The rear window of a film feeder's guard is a 5 mm polycarbonate pane in a rubber gasket. This part closes the strip between the pane's edge and the machine frame, once above the pane and once below.

- It lies between two uprights, 500 mm apart, and against a frame rail along its whole length.
- The strip is 30 mm high and the uprights are 30 mm deep; the faces should be flush.
- The pane with its gasket needs a groove about 8 mm wide that takes at least 6 mm of the pane's edge.
- Uprights and frame are 30 mm slotted aluminium profile with 8 mm slots.
- The window is assembled on the bench, then set into the frame as one.
- It carries only the pane. 40 a year.

The groove the pane needs is already in the profile used around it. A length of anodised 30 × 30 mm slotted profile, sawn to 500 mm, therefore does the whole job. Its slot is 8.2 mm wide and 9 mm deep, so the pane can enter 6 mm with 3 mm to spare.

It has no holes, threads or screws, because it cannot go anywhere. The uprights shut it in at both ends, the frame rail lies behind it, and the pane's edge in the slot keeps it from coming out forward or backward.

That leaves one operation, a square saw cut at each end. The section is alike on all four sides, so it fits above or below and any way round.

The part in CadQuery (millimetres):

```python
"""Window rail."""

import cadquery as cq

GRID = 30
SLOT_W = 8.2
SLOT_LIP = 2.2
SLOT_DEPTH = 9
CORE_D = 6.8
UPRIGHT_X = 265
WINDOW_W = 2 * UPRIGHT_X - GRID


def mirrored(half):
    """A whole outline from its right half."""
    return half + [(-u, v) for u, v in reversed(half)]


length = WINDOW_W

chamber = [(SLOT_W / 2, -SLOT_LIP), (8.25, -SLOT_LIP), (8.25, -5), (4.25, -SLOT_DEPTH)]
slot = (
    cq.Workplane("XY", origin=(0, GRID / 2, 0))
    .polyline(mirrored([(SLOT_W / 2, 0), *chamber]))
    .close()
    .extrude(length)
)

bar = (
    cq.Workplane("XY")
    .rect(GRID, GRID)
    .extrude(length)
    .edges("|Z")
    .fillet(2)
    .faces(">Z")
    .workplane(origin=(0, 0, length))
    .hole(CORE_D)
)
for turn in (0, 90, 180, 270):
    bar = bar.cut(slot.rotate((0, 0, 0), (0, 0, 1), turn))

result = bar
```
